A sloping belt conveyor brings bags up to a palletizer. Its upper end rests on the machine's deck on two short supports, one under each side rail. This is that support.

- Above: the rail, a tube 50 mm wide with outer corners of 6 mm radius, and with a flat underside that falls 26° toward the rear.
- Below: a level foot plate, 130 mm across the conveyor and 70 along it, bolted to the deck.
- On the support's centre line, the rail's underside is 65.4 mm above the foot plate.
- Load: 1.5 kN downward, with light shaking from the belt drive.
- It is welded to both neighbours and then painted. Gas must be able to escape while the last seam is closed.

Two go into each machine, 80 a year.

At 1.5 kN almost any section would do: a 50 x 50 x 3 tube has 541 mm², so it sees under 3 MPa. The neighbours choose the size. 50 mm equals the rail's width, so the support's sides line up with the rail's, and the tube stands well inside the foot plate with room for a weld all round.

The tube is S235, sawn square at the foot and at 26° at the top. The front side becomes 78 mm high and the rear 53, so the rail lies on the front and rear walls without a gap. The side walls stand under the rail's rounded corners. That leaves a groove along each side, 0.8 mm open at the wall's inner face and 6 mm at its outer one, which the weld must fill.

Both ends are closed by welding, which would trap hot gas and blow out the last bit of seam. A 6 mm hole in the front wall, 25 mm above the foot, lets it out.

The model, in FreeCAD:

```python
"""Head prop. The origin lies on its centre line at the rail's underside, so the foot is at z = -65.4; +Y is the rear."""

import math
import FreeCAD as App
import Part
from FreeCAD import Vector

DECK_TUBE = (75, 150, 4)
SLOPE_TUBE = (50, 100, 3)
TUBE_50 = (50, 50, 3)
VENT = 6
PLATE = 12
MID_Y = 975
REAR_Y = 1775
DECK_TOP = 1820
DECK_YS = (MID_Y + DECK_TUBE[0] / 2, REAR_Y - DECK_TUBE[0] / 2)
UCP205 = (25, 36.5, 140, 105, 38, 10, 15, 34, 34, 36, 6)
SMALL_FOOT_T = 10
SLOPE = 26
HEAD_DRUM = (1790, 2035)
SLOPE_TOP = -UCP205[1] - PLATE
SLOPE_BOTTOM = SLOPE_TOP - SLOPE_TUBE[1]


def rounded_bar(w, h, r, a, b):
    """A solid bar along Z from a to b, with rounded corners."""
    bar = Part.makeBox(w, h, b - a, Vector(-w / 2, -h / 2, a))
    return bar.makeFillet(r, [e for e in bar.Edges if e.BoundBox.ZLength > (b - a) / 2])


def tube(section, a, b):
    """A hollow section from a to b."""
    w, h, wall = section
    outer = rounded_bar(w, h, 2 * wall, a, b)
    return outer.cut(rounded_bar(w - 2 * wall, h - 2 * wall, wall, a, b))


def under_slope(y):
    """The height of the incline's underside."""
    return HEAD_DRUM[1] + SLOPE_BOTTOM / math.cos(math.radians(SLOPE)) - (y - HEAD_DRUM[0]) * math.tan(math.radians(SLOPE))


length = under_slope(DECK_YS[1]) - DECK_TOP - SMALL_FOOT_T

prop = tube(TUBE_50, -length, TUBE_50[0])

# Everything above the incline's underside
size = 4 * TUBE_50[0]
above = Part.makeBox(size, size, size, Vector(-size / 2, -size / 2, 0))
above.rotate(Vector(0, 0, 0), Vector(1, 0, 0), -SLOPE)
prop = prop.cut(above)

# Vent through the front wall
vent = Part.makeCylinder(VENT / 2, TUBE_50[2] + 2, Vector(0, -TUBE_50[1] / 2 - 1, 25 - length), Vector(0, 1, 0))
prop = prop.cut(vent)

result = prop
Part.show(result)
```
